Inside a drone motor, two ball bearings sit 15 mm apart, face to face. This part keeps their inner rings apart and turns with them, at up to 6,000 rpm.

From the lower bearing's upper face, taken as 0, it fills the space up to 15. The inner rings are 13.8 mm across and sit on a 10 mm shaft. Round the part stands a fixed spacer between the outer rings, 15 mm long with a 19 mm bore. A screw under the shaft clamps the inner rings and this part with up to 3 kN.

At assembly the bearings and both spacers go into the housing first. The shaft, which has a 0.5 mm chamfer, is pressed down through them afterwards, and nobody can reach in to line things up. 1,200 a year.

Its length matters most. At 15 mm it must match the fixed spacer, or the clamp would load the balls sideways, so both are turned to the same length.

The body is 13.5 mm across, just inside the ring's 13.8 mm, so it bears on the ring and never on the seal. The bore is 10.1 mm. At the chamfered end that leaves 46 mm² of face, and 3 kN makes 65 MPa, which suits 6061.

A plain tube could drop sideways by nearly 3 mm before the shaft arrives, and would block it. I leave a collar on the middle, 18.4 mm in diameter and 3 mm wide. It lets the spacer stray only 0.3 mm in the 19 mm bore. The shaft's chamfer and a 0.5 mm lead-in at the upper end then find each other. Once the shaft is in, the part can move only 0.05 mm on it, so the collar runs clear.

CAD program (FreeCAD, mm):

```python
"""Inner spacer."""

import FreeCAD as App
import Part
from FreeCAD import Vector

LEAD_IN = 0.5
SLIP = 0.1
BEARING_BORE = 10
BEARING_W = 6
BEARING_SPAN = 27
GUIDE_D, GUIDE_W = 18.4, 3  # a collar keeps the inner spacer in line until the shaft is in
BELL_BOSS_D = 13.5


def bore(shape, top, diameter, depth, lead_in=0.0):
    """A flat-bottomed hole down from height top."""
    shape = shape.cut(Part.makeCylinder(diameter / 2, depth, Vector(0, 0, top - depth)))
    if lead_in:
        shape = shape.cut(
            Part.makeCone(diameter / 2, diameter / 2 + lead_in, lead_in, Vector(0, 0, top - lead_in))
        )
    return shape


high = BEARING_SPAN - 2 * BEARING_W
spacer = Part.makeCylinder(BELL_BOSS_D / 2, high)
guide = Part.makeCylinder(GUIDE_D / 2, GUIDE_W, Vector(0, 0, (high - GUIDE_W) / 2))
spacer = spacer.fuse(guide).removeSplitter()
spacer = bore(spacer, high, BEARING_BORE + SLIP, high, LEAD_IN)

result = spacer
Part.show(result)
```
